Each corner of our lifter cart has a support arm that swings out by hand and carries a screw jack. Please design the hinge piece that the arm is joined to for good.

Datum is the shoulder of the fixed upright pin. The pin is 45 mm in diameter and its shoulder 55. A 55 mm cap closes the pin with its underside at 110.6 mm, and a rubber ring 2 mm thick lies under the cap. The ring must be squeezed by about a fifth, so that the arm stays where it is swung.

The arm is a steel box tube, 40 wide and 80 high, with its middle at 65 mm. Its end will be coped to your outside. The jack stands 420 mm from the pin and carries 2 kN. Indoor use; 240 a year.

The jack puts 2 kN × 0.42 m = 840 N m on the pin, so the piece should bear over the whole height between shoulder and ring. I make it 109 mm high. That leaves 1.6 mm for the 2 mm ring, which is squeezed by 0.4, the fifth asked for. Bearing pressure peaks at 6 × 840,000 / (45 × 109²) = 9.4 MPa, which plain steel takes for a hinge turned only at set-up.

The bore is 45.4, 0.4 over the pin, so it turns freely by hand. The outside is 55, flush with shoulder and cap, and leaves a wall of 4.8 mm for the arm's weld.

It is turned and bored from thick S235 tube, which welds readily to the arm. All four edges are broken by 1 mm: the bore then slips over the pin, and no sharp rim cuts the rubber. The bore is masked when the arm is painted.

CAD program (FreeCAD, mm):

```python
"""Outrigger sleeve."""

import FreeCAD as App
import Part
from FreeCAD import Vector

PIN_D = 45
SLEEVE_D = 55
SLEEVE_H = 109
SLEEVE_PLAY = 0.4


def half_section(*points):
    """Half the section of a round piece, from (diameter, z) pairs."""
    corners = [Vector(d / 2, 0, z) for d, z in points]
    return Part.Face(Part.makePolygon(corners + corners[:1]))


def sleeve_section(outside, bore, z0, z1, edge):
    """The same for a plain sleeve, with its four edges broken."""
    return half_section((bore, z0 + edge), (bore + 2 * edge, z0), (outside - 2 * edge, z0), (outside, z0 + edge),
                        (outside, z1 - edge), (outside - 2 * edge, z1), (bore + 2 * edge, z1), (bore, z1 - edge))


def make_outrigger_sleeve():
    section = sleeve_section(SLEEVE_D, PIN_D + SLEEVE_PLAY, 0, SLEEVE_H, 1)
    return section.revolve(Vector(0, 0, 0), Vector(0, 0, 1), 360)


result = make_outrigger_sleeve()
Part.show(result)
```
